Four spacers sit between the wing and the fuselage frames of a 32 kg aircraft, one on each M6 wing bolt. That makes 240 a year. The bolts stand 60 mm apart across and 255 mm along the aircraft.

Each spacer stands between two flat aluminium faces that must be held 5.0 mm apart. The frame below has a seat 9.1 in diameter and 3 deep round its M6 thread. The wing rib above has a seat 3 deep too: 9.1 in diameter at the front pair, 10.0 at the rear pair. The front pair must locate the wing; the rear pair must let it float. The spacer passes through a 15 mm hole in the wing's thin plastic skin, which must not be clamped.

At a 12 g launch the 7.5 kg wing pushes sideways with 880 N, all on the front pair. The wing comes off often, in rain and dust.

One turned piece does three jobs: it sets the height, locates the wing and keeps the clamp force off the skin.

- **Collar:** 14 mm in diameter and 5 mm thick. It fills the gap between the faces and clears the 15 mm skin hole by 0.5 mm all round.
- **Spigots:** 9 mm in diameter and 2.5 mm long on both ends. In the 9.1 mm seats they have 0.05 mm of play a side; in the rear rib's 10 mm seats, 0.5 mm. So one bush serves all four places. The seats are 3 mm deep, so the collar always lands first.
- **Bore:** 6.4 mm, clear of the M6 bolt.

At launch each front spigot takes 440 N. Over 9 x 2.1 mm that is 23 MPa. Stainless 304 stands the wear of repeated fitting and doesn't rust. Both ends are alike and chamfered by 0.4 mm, so it can't go in the wrong way up.

CAD program (CadQuery, mm):

```python
"""Wing bush. The front pair locates the wing; the rear pair floats 0.5 each way in the root ribs."""

import cadquery as cq

BUSH_T = 5
BUSH_D = 14
BUSH_SPIGOT = 9

WING_BUSH = [(3.2, -2.5), (BUSH_SPIGOT / 2 - 0.4, -2.5), (BUSH_SPIGOT / 2, -2.1), (BUSH_SPIGOT / 2, 0), (BUSH_D / 2, 0), (BUSH_D / 2, BUSH_T),
             (BUSH_SPIGOT / 2, BUSH_T), (BUSH_SPIGOT / 2, BUSH_T + 2.1), (BUSH_SPIGOT / 2 - 0.4, BUSH_T + 2.5), (3.2, BUSH_T + 2.5)]

result = cq.Workplane("XZ").polyline(WING_BUSH).close().revolve(360, (0, 0), (0, 1))
```
